- A plain bearing for the slow pitch and roll joints of a crawler track, 20° each way.
- Shaft: 139.7 diameter, nickel-plated steel.
- Seat: bore of 160, 72 deep from its mouth, with a 1 mm chamfer. The narrowest boss round it is 200 across.
- Seal: a wiper ring 140 × 148 × 4 sits at the open end, flush with the bearing.
- End thrust: at the pitch joint a steel face runs about 5 from the seat's mouth. At the roll joint the next wall is 10 away.
- Worst load: 370 kN across the shaft, in a bump.
- Grease arrives from behind the bearing and has to leave past the wiper.
- Works in sea water with sand.
- Needed: 24 a year.

Slow swinging under heavy load, in grease and sea water, suits a solid phosphor bronze bush. At 24 a year it is turned from bar.

The bore is 140 and the bush goes 70 deep into its seat. With the chamfers off, 69 mm bears, so the bump gives 370,000 / (140 × 69) = 38 MPa, which bronze takes at this speed. The outside is 160.09, a press fit of 0.09 in the seat. Its inner end tapers over 2 mm, so that it enters straight.

A flange of 195 × 5 takes the end thrust at the pitch joint and stays inside the 200 boss. At the roll joint it leaves 5 to the wall. The flange also houses the wiper, in a recess of 148 and 4 deep, so the seal needs no housing of its own. Both ends of the bore are chamfered by 1 mm, for the shaft and for the grease.

The model, in build123d:

```python
"""Journal bush."""

import math
from build123d import *

LEAD_IN = 1
GRIP = 0.09  # on a bush that is pressed in
JOURNAL = 140
JOURNAL_SEAT = 160
JOURNAL_BUSH = 70
COLLAR_D = 195
BUSH_FLANGE = 5
WIPER = 4


def sin(angle):
    return math.sin(math.radians(angle))


def tan(angle):
    return math.tan(math.radians(angle))


def line_of(points, closed=True):
    """Lines and arcs through points; a third number rounds that corner."""
    spots, runs = [Vector(p[0], p[1]) for p in points], []
    for k, (point, here) in enumerate(zip(points, spots)):
        if len(point) > 2 and point[2]:
            back, on = (spots[k - 1] - here).normalized(), (spots[(k + 1) % len(spots)] - here).normalized()
            half, radius = back.get_angle(on) / 2, point[2]
            crown = here + (back + on).normalized() * (radius / sin(half) - radius)
            runs.append((here + back * (radius / tan(half)), crown, here + on * (radius / tan(half))))
        else:
            runs.append((here,))
    edges = []
    for k, run in enumerate(runs):
        if len(run) > 1:
            edges.append(Edge.make_three_point_arc(*run))
        following = runs[(k + 1) % len(runs)][0]
        if (closed or k + 1 < len(runs)) and (following - run[-1]).length > 1e-4:
            edges.append(Edge.make_line(run[-1], following))
    return Wire(edges)


def outline(points, mode=Mode.ADD):
    """Adds a closed outline to the sketch."""
    face = Face(line_of(points))
    add(face if face.normal_at().Z > 0 else -face, mode=mode)


def bush_section(bore, seat, length, collar):
    """Its flange holds a wiper."""
    inside, outside, floor = bore / 2, (seat + GRIP) / 2, BUSH_FLANGE - WIPER
    outline([(inside + WIPER, BUSH_FLANGE), (collar / 2, BUSH_FLANGE), (collar / 2, 0), (outside, 0), (outside, 2 - length), (outside - 0.6, -length),
             (inside + LEAD_IN, -length), (inside, LEAD_IN - length), (inside, floor - LEAD_IN), (inside + LEAD_IN, floor), (inside + WIPER, floor)])


with BuildPart() as part:
    with BuildSketch(Plane.XZ):
        bush_section(JOURNAL, JOURNAL_SEAT, JOURNAL_BUSH, COLLAR_D)
    revolve(axis=Axis.Z)

result = part.part
```
